At the end of each filling, the toothed rack of a hand-driven burette runs up against this cap, which also closes the top of the head. Measured down from the head's highest point, the rack's 6.3 mm end face has to stop at 2.6 mm, on the axis of a 26.3 mm opening; the two ASA housing halves, whose joint runs through that axis, have a roof whose underside is at 2.5 mm, and ribs at 4.6 mm that leave a circle of 30.6 mm free above them. A slipping clutch limits the rack's push to about 50 N, the top is wiped clean of splashes, and the order is for 3,000 a year.

The rack rises exactly on the joint between the housing halves. A stop formed by the halves would be split under the load, so one round disc bridges the joint.

The disc is 26 mm wide and 2.6 mm thick, and its underside is the stop. A short skirt leads down to a flange 30 mm across and 1.8 mm thick. The halves close round this flange, between roof and ribs, so the cap needs no screw or glue. When the rack pushes, the flange bears on the roof of both halves.

As a plate resting on its rim, the disc sees about 3 x 50 / (2π x 2.6²) x 2.7 = 10 MPa, which ASA bears easily. Round the flange's root the shear is 50 / (π x 26 x 1.8) = 0.3 MPa.

It is moulded in the housing's material, hollow from below, so that no wall is much thicker than the rest.

The part in build123d (millimetres):

```python
"""Top cap."""

from build123d import *

TOP_CAP_R = 13
TOP_CAP_T = 2.6


def outline(*points, plane=Plane.XZ):
    """A closed sketch through (u, v), or (u, v, corner radius)."""
    with BuildSketch(plane) as sketch:
        Polygon(*[p[:2] for p in points], align=None)
        for u, v, *radius in points:
            if radius:
                fillet(sketch.vertices().sort_by_distance((u, v, 0))[0], radius[0])
    return sketch.sketch


with BuildPart() as cap:
    revolve(outline((0, 0), (TOP_CAP_R - 0.1, 0, 0.6), (TOP_CAP_R, -2.65), (TOP_CAP_R + 2, -2.65), (TOP_CAP_R + 2, -4.45), (TOP_CAP_R - 1.9, -4.45), (TOP_CAP_R - 2, -TOP_CAP_T), (0, -TOP_CAP_T)), Axis.Z)  # the rack's upper stop

result = cap.part
```
